In a small floor robot this case holds the reducer, and the whole body hangs from it on a swivelling wheel carrier. Origin on the swivel axis, z from the floor, mm.
- Chassis: round opening of radius 25.6, top z31.6; screws from above at (±19,−27), (±16,45.5).
- Carrier: neck 7.9 across, up to z34.5; steel washer 14×8, top face z25.7. It pushes up with 90 N and turns freely. Its wheels sweep round under the case, tops at z30.
- Gears: wheels 19.7 across at (0,0), (0,12.5), (0,25); lowest faces z34.7, z34.3, z36.8. The last two faces belong to pinions under the wheels, 7.3 across, 5.05 at the root and 3 high; these two gears run on fixed pins 2×12, feet z31.6 and z32.7.
- Motor: can 20.1 across, 15.1 over flats facing ±y, at (0,37.5); top z34.6, boss 6.1×1.6.
- Cover: seat z42.8, screws (±14.2,31), (0,−14.2).
- Splashes from the floor must stay out of the chassis.
- 50,000 a year.

The 90 N enters at the washer and leaves by four screws. The pair at y −27 is nearer and takes 90 x 45.5 / 72.5 = 56 N, or 28 N a screw. Each screw therefore has an ear 2.5 mm thick, with twin gussets up to 8 mm high that run back to the housing.

One ABS injection moulding keeps sleeve, pins and motor in line. The sleeve is 13 mm across below the roof and 8.7 mm long, with 0.12 mm of play on the neck. Its end presses on the washer with about 90 N / 72 mm² = 1.2 MPa, low enough for greased plastic on steel.

A 1.5 mm roof closes the chassis opening, with a spigot that centres it. The housing's walls are also 1.5 mm and leave about 0.7 mm round the gears. Bosses 4.8 mm across hold the pins and carry the two loose gears from below. The motor sits under a hood with 0.3 mm of end play, so the screws never squeeze it.

The model, in FreeCAD:

```python
"""Gear case."""

import math
import FreeCAD as App
import Part
from FreeCAD import Vector

RIB = 1.5
DRAFT = 0.6
PLAY = 0.15  # a side, round the motor
PILOT = 2.1
CLEAR_D = 2.9
BOSS_D = 5.8
RUN_FIT = 0.12
MODULE = 0.5
SMALL_TEETH = 12
LARGE_TEETH = 38
CENTRES = MODULE * (SMALL_TEETH + LARGE_TEETH) / 2
CLUSTER_Z, PIN_FOOT = (34.3, 36.8), (31.6, 32.7)  # second gear, first gear
PIN_BORE = 2.05
MOTOR_Y, MOTOR_Z = 3 * CENTRES, 34.6
HOOD_Z = MOTOR_Z + 0.3  # the motor stands on the base, with end play under the gear case
MOTOR_D = 20.1
MOTOR_FLATS = 15.1
MOTOR_BOSS_D = 6.1
PIT_R, CASE_Z, CASE_T, CASE_R, CASE_TOP = 25.9, 31.6, 1.5, 12.1, 42.8  # the pit is the base's opening for the carrier
CASE_SCREWS = ((19, -27), (-19, -27), (16, 45.5), (-16, 45.5))
COVER_SCREWS = ((14.2, 31), (-14.2, 31), (0, -14.2))
GUSSET_H, GUSSET_APART = 8, 6.9
CARRIER_TOP = 25.2
NECK_D = 7.9
NECK_TOP = 34.5
SLEEVE_D = 13
SHIM_T = 0.5
EAR_T = 2.5  # the ears, by which the body hangs on its wheels


def narrowing(high, draft=DRAFT):
    """How far a drafted wall leans in over a height."""
    return high * math.tan(math.radians(draft))


def post(place, z0, z1, d, draft=DRAFT):
    """A drafted round boss or hole: d across at z0, narrowing toward z1."""
    high = abs(z1 - z0)
    return Part.makeCone(d / 2, d / 2 - narrowing(high, draft), high, Vector(*place, z0), Vector(0, 0, z1 - z0))


def pin_hole(place, mouth, end, d=PILOT, lead=0.3):
    """A straight hole with a lead-in at its mouth."""
    start, way = Vector(*place, mouth), Vector(0, 0, end - mouth)
    hole = Part.makeCylinder(d / 2, abs(end - mouth), start, way)
    return hole.fuse(Part.makeCone(d / 2 + lead, d / 2, lead, start, way))


def deep_pilot(place, mouth, end):
    """A screw's pilot hole that also cores out a tall boss, and so has draft."""
    start, way, deep = Vector(*place, mouth), Vector(0, 0, end - mouth), abs(end - mouth)
    r = PILOT / 2 + 0.03
    hole = Part.makeCone(r, r - narrowing(deep), deep, start, way)
    return hole.fuse(Part.makeCone(r + 0.3, r - 0.1, 0.4, start, way))


def slot(a, b, r, z):
    """A level slot outline of radius r round the points a and b."""
    a, b = Vector(*a, z), Vector(*b, z)
    along = (b - a).normalize() * r
    side = Vector(-along.y, along.x, 0)
    return Part.Wire([
        Part.LineSegment(a - side, b - side).toShape(),
        Part.Arc(b - side, b + along, b + side).toShape(),
        Part.LineSegment(b + side, a + side).toShape(),
        Part.Arc(a + side, a - along, a - side).toShape(),
    ])


def housing_outline(r, z):
    return slot((0, 0), (0, MOTOR_Y), r, z)


floor, flat, sleeve_foot = CASE_Z + CASE_T, MOTOR_Y - MOTOR_FLATS / 2 - PLAY, CARRIER_TOP + SHIM_T

# roof of the pit
case = Part.makeCylinder(PIT_R + RIB, CASE_T, Vector(0, 0, CASE_Z))
plate = Part.makeBox(40, MOTOR_Y + 13, CASE_T, Vector(-20, 0, CASE_Z))
plate = plate.makeFillet(4, [e for e in plate.Edges if e.BoundBox.ZLength > CASE_T / 2])
parts = [plate]
for x, y in CASE_SCREWS[:2]:
    parts.append(Part.Face(slot((0.6 * x, 0.6 * y), (x, y), 4.7, CASE_Z)).extrude(Vector(0, 0, CASE_T)))
case = case.multiFuse(parts).removeSplitter()

# spigot in the pit
spigot = Part.makeCylinder(PIT_R - 0.4, 1.1, Vector(0, 0, CASE_Z - 1.1))
spigot = spigot.fuse(Part.makeCone(PIT_R - 0.8, PIT_R - 0.4, 0.4, Vector(0, 0, CASE_Z - 1.5)))
spigot = spigot.cut(Part.makeCylinder(PIT_R - 1.7, 1.5, Vector(0, 0, CASE_Z - 1.5)))
case = case.fuse(spigot).removeSplitter()

high = CASE_TOP - floor
parts = [Part.makeLoft([housing_outline(CASE_R, floor), housing_outline(CASE_R - narrowing(high), CASE_TOP)], True, True)]
for place in COVER_SCREWS:
    parts.append(post(place, floor, CASE_TOP, BOSS_D))
for place in CASE_SCREWS:
    parts.append(post(place, floor, CASE_Z + EAR_T, 7.4, draft=2))
for x, y in CASE_SCREWS:  # twin gussets carry the body's weight out past each screw
    centre = MOTOR_Y if y > 0 else 0
    reach, angle = math.hypot(x, y - centre), math.degrees(math.atan2(y - centre, x))
    for side in (1, -1):
        sections = []
        for z, end, thick in ((floor, reach + 1.5, 1.6), (floor + GUSSET_H, CASE_R + (reach - CASE_R) / 3, 1.4)):
            turn = App.Placement(Vector(0, centre, z), App.Rotation(Vector(0, 0, 1), angle))
            start, mid = CASE_R - 3, side * GUSSET_APART / 2
            corners = [
                turn.multVec(Vector(start, mid - thick / 2, 0)),
                turn.multVec(Vector(end, mid - thick / 2, 0)),
                turn.multVec(Vector(end, mid + thick / 2, 0)),
                turn.multVec(Vector(start, mid + thick / 2, 0)),
            ]
            sections.append(Part.makePolygon(corners + corners[:1]))
        parts.append(Part.makeLoft(sections, True, True))
case = case.multiFuse(parts).removeSplitter()

r = CASE_R - CASE_T
inside = Part.makeLoft([housing_outline(r - narrowing(high), floor), housing_outline(r, CASE_TOP)], True, True)
case = case.cut(inside)

# hood over the motor
hood_top = HOOD_Z + CASE_T
hood = Part.Face(housing_outline(CASE_R - 1, floor)).extrude(Vector(0, 0, hood_top - floor))
hood = hood.cut(Part.makeBox(40, 60, 10, Vector(-20, flat - CASE_T - 60, floor - 2)))
case = case.fuse(hood).removeSplitter()

lean = narrowing(HOOD_Z - CASE_Z, 1)
pocket = post((0, MOTOR_Y), CASE_Z, HOOD_Z, MOTOR_D + 2 * PLAY, draft=1)
beyond_flat = Part.Face(Part.makePolygon([
    Vector(-20, 0, CASE_Z - 1),
    Vector(-20, flat - narrowing(1, 1), CASE_Z - 1),
    Vector(-20, flat + lean + narrowing(1, 1), HOOD_Z + 1),
    Vector(-20, 0, HOOD_Z + 1),
    Vector(-20, 0, CASE_Z - 1),
])).extrude(Vector(40, 0, 0))
case = case.cut(pocket.cut(beyond_flat))
case = case.cut(pin_hole((0, MOTOR_Y), HOOD_Z, hood_top, MOTOR_BOSS_D + 0.15))

# Sleeve for the carrier's neck, and seats for the two pins
case = case.multiFuse([
    post((0, 0), CASE_Z, sleeve_foot, SLEEVE_D),
    post((0, 0), floor, NECK_TOP - 0.1, NECK_D + 3.2),
]).removeSplitter()
case = case.cut(post((0, 0), CARRIER_TOP, NECK_TOP, NECK_D + RUN_FIT))
case = case.cut(pin_hole((0, 0), sleeve_foot, sleeve_foot + 0.4, NECK_D, 0.35))

ends = (0, 2 * CENTRES), (0, 2 * CENTRES + 1.6)
seat = Part.makeLoft([slot(*ends, 2.6, floor), slot(*ends, 2.6 - narrowing(hood_top - floor, 1), hood_top)], True, True)
case = case.multiFuse([post((0, CENTRES), CASE_Z, PIN_FOOT[0] - 1.1, 4.8), seat]).removeSplitter()
for k, foot in enumerate((floor, hood_top)):  # thrust bosses, inside the pinions' roots; the first gear's teeth run 0.4 over the hood
    case = case.fuse(post((0, (k + 1) * CENTRES), foot, CLUSTER_Z[k] - 0.1, 4.8))
case = case.removeSplitter()
for k in (0, 1):
    case = case.cut(pin_hole((0, (k + 1) * CENTRES), CLUSTER_Z[k] - 0.1, PIN_FOOT[k], PIN_BORE, 0.2))
for place in COVER_SCREWS:
    case = case.cut(deep_pilot(place, CASE_TOP, floor))
for place in CASE_SCREWS:
    case = case.cut(pin_hole(place, CASE_Z + EAR_T, CASE_Z, CLEAR_D, 0.2))

result = case.removeSplitter()
Part.show(result)
```
